A carriage inside our sampler's tower carries the sensor outside it, through a slot 11 mm wide. Design the link between them.

Datum is the floor of the carriage's seat, on the slot's middle. The seat is 8.05 mm wide, 2 mm deep and 46 mm high, with M4 threads at ±17 mm. The tower's outer face lies 8 to 10 mm out.

The sensor hangs in a plate 13 mm thick, its middle 46.5 mm to the front. The plate's edge starts 20 mm out, and it has M3 threads in its front face, 24.5 mm out and 15 mm above and below centre. A cap over the plate has M3 screws 30 mm out, 10.5 mm either side of the plate's middle. A 2.5 mm guide wire stands on top, 16.5 mm out and 8 mm to the front.

If the rising sensor catches, 110 N acts 90 mm out and 63.5 mm to the front. 400 a year.

The slot dictates a blade: 8 mm thick, with 1.5 mm free on each side, and the full 46 mm high for stiffness. At 110 N the root bends with 9.9 N m, or 4 MPa over the 2,400 mm³ left beside the screw holes. The offset to the front twists it with 7.0 N m; its solid middle, 29.5 mm high, then sees about 13 MPa.

Outside the tower the blade turns into a plate 7 mm thick that runs to the front. It ends in a fork whose 13.1 mm gap takes the sensor's plate with 0.05 mm a side, so the fork sets the angle and the screws only hold. They pass through the front cheek into the plate's threads.

Two long M4 screws pass through plate and blade into the carriage, so the arm comes off from outside. The cap's threads and the guide wire's 8 mm deep hole are in the top.

It is one piece of 6061. The profile is milled from two opposite sides, then drilled and anodised black.

The model, in OpenSCAD:

```openscad
/*
Arm. Its blade passes through the slot, and its fork takes the holder, which is the sensor's plate.

The floor of the carriage's seat is at y = 12, and z = 0 is at mid-height; -y runs out of the tower and -x to the front.
*/

$fn = 96;
eps = 0.01;

BOTH = [-1, 1];
PITCH_3 = 0.5;
CLEARANCE_3 = 3.4;
CLEARANCE_4 = 4.5;
SLOT_X = 248.5;
TARGET_X = 185;
SEAT_PLAY = 0.05;
SLED_H = 46;
ARM_T = 8;
ARM_ROOT = 12;
ARM_INNER = -1;
ARM_OUTER = -8;
ARM_END = 256;
ARM_SCREWS = 17;
FORK_CHEEK = 8;
FORK_Y = -22;
FORK_CAP_SCREW_Y = -18;
FORK_SCREW_Y = -12.5;
FORK_SCREWS = 15;
HOLDER_T = 13;
GUIDE_WIRE = 2.5;
GUIDE_WIRE_AT = [-8, -4.5];
GUIDE_WIRE_SUNK = 8;
CELL_L = 21;
HOLDER_X = TARGET_X + CELL_L / 2;
FORK_X = [HOLDER_X - FORK_CHEEK - SLOT_X, HOLDER_X + HOLDER_T + FORK_CHEEK - SLOT_X];
FORK_CAP_SCREWS = [
    [FORK_X[0] + FORK_CHEEK / 2, FORK_CAP_SCREW_Y],
    [FORK_X[1] - FORK_CHEEK / 2, FORK_CAP_SCREW_Y]
];

function about(width, middle = 0) = [middle - width / 2, middle + width / 2];

module area(xs, ys) {
    translate([xs[0], ys[0]])
        square([xs[1] - xs[0], ys[1] - ys[0]]);
}

// The holes go down from their mouth at z = 0.

module drilled(d, depth) {
    rotate_extrude()
        polygon([[0, eps], [d / 2, eps], [d / 2, -depth], [0, -depth - d / 2 / tan(59)]]);
}

// A blind thread, drilled four pitches deeper.
module tapped(d, pitch, depth) {
    translate([0, 0, -depth])
        cylinder(h = depth + eps, d = d);
    drilled(d - pitch, depth + 4 * pitch);
}

module through(d, depth) {
    translate([0, 0, -depth - eps])
        cylinder(h = depth + 2 * eps, d = d);
}

module profile() {
    area(about(ARM_T), [ARM_INNER, ARM_ROOT]);
    area([FORK_X[0], ARM_END - SLOT_X], [ARM_OUTER, ARM_INNER]);
    difference() {
        area(FORK_X, [FORK_Y, ARM_OUTER]);
        area(about(HOLDER_T + 2 * SEAT_PLAY, (FORK_X[0] + FORK_X[1]) / 2), [FORK_Y - eps, ARM_OUTER + eps]);
    }
}

module arm() {
    difference() {
        linear_extrude(height = SLED_H, center = true)
            profile();

        for (side = BOTH) {
            translate([0, ARM_OUTER, side * ARM_SCREWS])
                rotate([90, 0, 0])
                    through(CLEARANCE_4, ARM_ROOT - ARM_OUTER);
            translate([FORK_X[0], FORK_SCREW_Y, side * FORK_SCREWS])
                rotate([0, -90, 0])
                    through(CLEARANCE_3, FORK_CHEEK);
        }

        for (spot = FORK_CAP_SCREWS)
            translate([spot[0], spot[1], SLED_H / 2])
                tapped(3, PITCH_3, 6);

        translate([GUIDE_WIRE_AT[0], GUIDE_WIRE_AT[1], SLED_H / 2])
            drilled(GUIDE_WIRE + 0.05, GUIDE_WIRE_SUNK);
    }
}

arm();
```
